A pool robot's tub has to empty itself when the owner lifts it out, yet let no water in while the pump draws up to 8 kPa below the pool's pressure inside the tub. Design the valve for one of its two drains.

Take the middle of the fixing holes as datum, on the underside of the 2.8 mm floor, with y toward the tail. The fixing holes are 4.4 mm wide, at x = -32, 0 and 32. The drain is ten slots of 15 x 6.5 mm in two rows of five, at 18 mm pitch along x and 9 mm along y, centred on (0, 14).

A roller housing begins at y = -8.5 and a rubber skirt at y = 33. The second drain's valve has its own half of the floor beyond x = 50 on one side. The robot stands in chlorinated water for weeks. 40,000 a year.

A flat rubber flap under the slots needs no spring: suction inside the tub pulls it shut, and the weight of trapped water pushes it open. EPDM suits the pool water and stays supple.

The sheet is 94 x 31 mm and 1.5 mm thick. It laps the outermost slots by 3.5 mm at the sides and about 4 mm at the free edge. Shut, it only spans 6.5 mm across each slot, so 8 kPa can't draw it through. Open, it hangs from its front edge over more than 20 mm, and 100 mm of water, about 1 kPa, folds it well down.

Three knobs along the front edge hold it. Their 4.4 mm necks are as long as the floor is thick, and the 6 mm heads taper into tails 4 mm wide and 15 mm long. The taper alone would be too short to pull through from inside: it enters its hole by only 0.3 mm before it jams, 2.5 mm short of the floor's inner face. The tail reaches over 12 mm past that face, where it is gripped, and is cut off once the head is through. Sheet and knobs are pressed together in one mould and strip out of it.

CAD program (build123d, mm):

```python
"""Drain flap."""

import math
from build123d import *

DRAFT = 0.7
TUB_WALL = 2.8
DRAIN_KNOBS = (-32, 0, 32)
KNOB_HOLE = 4.4
KNOB_TAIL = (4, 15)  # width and length; it pulls the head through the floor, and is then cut off


def tan(degrees):
    return math.tan(math.radians(degrees))


def oblong(width, length, radius, z):
    wire = Wire.make_rect(width, length)
    return (wire.fillet_2d(radius, wire.vertices()) if radius > 0 else wire).moved(Pos(0, 0, z))


def pad(width, length, height, radius=0, draft=DRAFT):
    """A block or rib with rounded corners that narrows by its draft; a negative height hangs down."""
    less = abs(height) * tan(draft)
    ends = oblong(width, length, radius, 0), oblong(width - 2 * less, length - 2 * less, radius and max(radius - less, 0.2), height)
    add(Solid.make_loft(ends, ruled=True))


def turned(*profile):
    """A profile of (radius, z), revolved about z."""
    add(Solid.revolve(Face(Wire.make_polygon([(r, 0, z) for r, z in profile])), 360, Axis.Z))


def knob(wall):
    tail, end = KNOB_TAIL[0] / 2, wall + 2.2 + KNOB_TAIL[1]
    turned((0, 0), (KNOB_HOLE / 2, 0), (KNOB_HOLE / 2, wall), (3, wall), (3, wall + 0.6), (tail, wall + 2.2), (tail, end), (0, end))


with BuildPart() as flap:
    with Locations((0, 10.5)):
        pad(94, 31, -1.5, 3, 0)
    with Locations(*((x, 0) for x in DRAIN_KNOBS)):
        knob(TUB_WALL)

result = flap.part
```
